- Closes a foam box of pressure and radiation sensors that hangs outside a balloon module. The air inside must follow the pressure outside during the climb.
- Datum: the centre of the box's rim; x outboard.
- Box: 90 x 130 mm outside, with a pocket of 70 x 110 and 10 mm corner radii.
- The contents reach up to 14.5 mm below the rim.
- A plywood plate at the bottom of the box has two free holes for holding the lid down, at x = 14, y = ±12.3.
- It is opened by hand between flights.
- Loads: 10 g when the parachute opens, and tumbling on landing.
- Temperatures down to -75 °C. Two a year.

The lid should weigh next to nothing and insulate like the box, so it is routed from expanded polypropylene of 30 g a litre. It comes to about 5 g, and at 10 g pulls with only 0.5 N.

The top is 9 mm thick and as large as the box. Below it a plug, 8 mm deep, enters the pocket and stays 6.5 mm clear of the contents. It is 0.6 mm larger than the pocket each way, so it grips by itself while the box is handled.

Nine 5 mm vents go right through, in a square grid of 14 mm pitch. The two at x = 14, y = ±14 lie over the plate's free holes, so a cable tie passes through them and holds the lid in a tumble, without holes of its own.

The part in build123d (millimetres):

```python
"""Sensing chamber lid."""

from build123d import *

HUMIDITY_PROBE = (219, 4)
AIR_PROBE = (231, 3)
SENSING_CHAMBER = dict(at=210, size=(90, 130), height=72, lid=9, lead=5.6, vent_rows=1, probes=[HUMIDITY_PROBE, AIR_PROBE])
CHAMBER_WALL = 10
POCKET_R = 10
LID_PLUG = 8
PLUG_GRIP = 0.6
VENT_D = 5
VENT_PITCH = 14
LID_TIE_R = SENSING_CHAMBER["at"] + VENT_PITCH
LOW = (Align.CENTER, Align.CENTER, Align.MIN)
CUT = Mode.SUBTRACT


def pins(points, z, d, length, mode=Mode.ADD):
    """Upright cylinders or holes from the height z; a negative length goes down."""
    with Locations(*[(x, y, min(z, z + length)) for x, y in points]):
        Cylinder(d / 2, abs(length), align=LOW, mode=mode)


def rounded(length, width, radius, z=0):
    with BuildSketch(Plane.XY.offset(z)) as sketch:
        RectangleRounded(length, width, radius)
    return sketch.sketch


def pocket_size(sizes, grip=0):
    return [s - 2 * CHAMBER_WALL + grip for s in sizes["size"]]


def vents(sizes):
    """A field of holes, or one in the middle and the two that the lid's tie passes."""
    rows = range(-sizes["vent_rows"], sizes["vent_rows"] + 1)
    return sorted({(i * VENT_PITCH, k * VENT_PITCH) for i in rows for k in rows} | {(LID_TIE_R - sizes["at"], y) for y in (-VENT_PITCH, VENT_PITCH)})


sizes = SENSING_CHAMBER

with BuildPart() as part:
    Box(*sizes["size"], sizes["lid"], align=LOW)
    extrude(rounded(*pocket_size(sizes, PLUG_GRIP), POCKET_R), -LID_PLUG)
    pins(vents(sizes), -LID_PLUG, VENT_D, sizes["lid"] + LID_PLUG, CUT)

result = part.part
```
